- Thumb screw that holds a pump's hinged shoe shut. Laboratory staff undo it by hand at each hose change, often with wet gloves.
- Datum: top of the platform that the shoe lies on.
- The platform is 10 mm thick. At the lock it has a 6 mm seat, 3 mm deep, and an M4 thread below it.
- The shoe is 19 mm thick acetal with a 6.1 mm hole.
- The pump's hose pushes the shoe sideways; 24 N of that comes to the lock.
- The shoe must be held down as well as sideways, without rattle.
- A rotor's rim turns 12.7 mm from the lock's axis.
- Needed: 100 a year.

Two jobs, so two surfaces. A plain 5.97 mm shank passes through the shoe into the platform's seat and takes the 24 N sideways, which keeps the load off the thread. A 7.5 mm neck above it presses on the shoe's top.

The shank is 21.5 mm long, 0.5 mm less than shoe and seat together. So the neck clamps the acetal before the shank can bottom, and the shoe can't rattle. The shank still enters the seat by 2.5 mm.

The M4 end has 5.1 mm of thread below a 3 mm relief. The head starts with 8 mm of slim neck and ends in a knurled 9 mm rim, 4 mm high, lifted clear of the shoe for gloved fingers. It stands only 8.2 mm from the rotor's rim, too little for a gloved finger between the two, so staff must stop the pump before they reach for the lock.

303 stainless suits wet hands and turns easily. Shank, thread and knurl come from one chucking.

CAD program (CadQuery, mm):

```python
"""Shoe lock. Thumb screw: its shank pins the shoe shut, and its neck clamps it down."""

import cadquery as cq

RUNNING = 0.03
SHOE_H = 19
POST_D = 9
POST_H = 12
LOCK_NECK_D = 7.5
LOCK_NECK_H = 8
SHANK_D = 6
SHANK_SEAT = 3
SHANK_THREAD = 6.5
RELIEF_D = 3
RELIEF_W = 1.4
LOCK_GAP = 0.5


def shoulder_screw(shank):
    """A knurled head, a plain shank and an M4 end. Origin: the shoulder."""
    return (
        cq.Workplane("XY")
        .circle((SHANK_D - RUNNING) / 2)
        .extrude(shank)
        .faces("<Z")
        .edges()
        .chamfer(0.4)
        .faces(">Z")
        .workplane()
        .circle(POST_D / 2)
        .extrude(POST_H)
        .faces("<Z")
        .workplane()
        .circle(RELIEF_D / 2)
        .extrude(RELIEF_W)
        .faces("<Z")
        .workplane()
        .circle(4 / 2)
        .extrude(SHANK_THREAD - RELIEF_W)
        .faces("<Z or >Z")
        .edges()
        .chamfer(0.5)
    )


shank = SHANK_SEAT + SHOE_H - LOCK_GAP
ring = (
    cq.Workplane("XY", origin=(0, 0, shank))
    .circle(POST_D / 2)
    .circle(LOCK_NECK_D / 2)
    .extrude(LOCK_NECK_H)
)

result = shoulder_screw(shank).cut(ring)
```
